- Keeps toes and fingers from the blade when a robotic mower backs up, yet lets standing grass through.
- Datum: the blade's axis at ground level; x rearward, z up.
- Blade: 120 mm radius, tips 34 to 40 mm up.
- Carrier to mount under: flat underside at z 44, with four 3.5 mm tapping screws at x 147, y ±22 and ±48, driven from below. Its floor reaches back to x 173.
- Carrier feet close the corners from y ±110 outward.
- A 12.5 mm finger must not pass between its members.
- Ground clearance: at least 20 mm.
- Load: 80 N along x on any one member's tip.
- Wet grass, stones, fertiliser; 3,000 a year.

A row of teeth stops a foot and lets grass bend through. One moulding gives all 17, and glass-filled nylon takes the knocks.

The teeth stand at 12.5 mm pitch. They are 2.8 mm thick at the root and 2.2 mm at the tip, so the gaps are 9.7 to 10.3 mm, too narrow for the finger. The outermost teeth come within about 9 mm of the carrier's feet.

Each tooth is 17 mm long and ends 24 mm above the ground. It is deep along the travel, 11 mm at the root, because the push comes that way: 80 N × 17 mm gives 24 MPa there. The taper is also the draft.

A 3 mm plate, 13 mm wide, joins the teeth under the carrier's floor. Four lugs reach forward to the screws and stay over 20 mm behind the blade's circle. They are worked harder than the teeth: a forward push on a tip twists the plate with 80 N × 18.5 mm, and the nearest lug takes about two thirds of that. Beside its screw hole 8 × 3 mm is left, which sees about 80 MPa. Damp glass-filled nylon breaks at about 110 MPa, so the lug holds, but with little to spare. A low toe, or fingers near the ground, could still slip under the teeth, which is the price of clearing rough ground.

The model, in CadQuery:

```python
"""Guard comb. Lets grass through and keeps fingers and toes from the blade when the mower backs; the rear carrier's screws hold it"""

import math
import cadquery as cq

CARRIER_X = (160, 173)
CARRIER_Z = 44
CARRIER_SCREWS = [(147, y) for y in (-48, -22, 22, 48)]
COMB_T, COMB_TEETH, COMB_PITCH, COMB_BOTTOM, COMB_ROOT, COMB_TIP = 3, 17, 12.5, 24, (11, 2.8), (6, 2.2)  # under the rear carrier


def lean(height, degrees):
    return height * math.tan(math.radians(degrees))


def rounded(length, width, corner):
    return cq.Sketch().rect(length, width).vertices().fillet(corner).reset()


def tray(xs, ys, corner, z0, z1, draft):
    """A round-cornered solid that has these sizes at z0 and narrows toward z1 by the draft."""
    length, width = abs(xs[1] - xs[0]), abs(ys[1] - ys[0])
    less = lean(abs(z1 - z0), draft)
    return (
        cq.Workplane("XY", origin=(sum(xs) / 2, sum(ys) / 2, z0))
        .placeSketch(
            rounded(length, width, corner),
            rounded(length - 2 * less, width - 2 * less, corner - less).moved(cq.Location(cq.Vector(0, 0, z1 - z0))),
        )
        .loft(ruled=True)
    )


low, end = CARRIER_Z - COMB_T, COMB_PITCH * (COMB_TEETH - 1) / 2 + 4
tooth = (
    cq.Workplane("XY", origin=(0, 0, low))
    .placeSketch(
        rounded(*COMB_ROOT, 0.8),
        rounded(*COMB_TIP, 0.8).moved(cq.Location(cq.Vector(0, 0, COMB_BOTTOM - low))),
    )
    .loft(ruled=True)
)

comb = tray(CARRIER_X, (-end, end), 2, CARRIER_Z, low, 2)
for x, y in CARRIER_SCREWS:
    comb = comb.union(tray((x - 6, CARRIER_X[0] + 3), (y - 6, y + 6), 2, CARRIER_Z, low, 2))
for i in range(COMB_TEETH):
    comb = comb.union(tooth.translate((sum(CARRIER_X) / 2, (i - (COMB_TEETH - 1) / 2) * COMB_PITCH, 0)))
comb = comb.cut(
    cq.Workplane("XY", origin=(0, 0, low)).pushPoints(CARRIER_SCREWS).circle(3.9 / 2).extrude(COMB_T)
)

result = comb
```
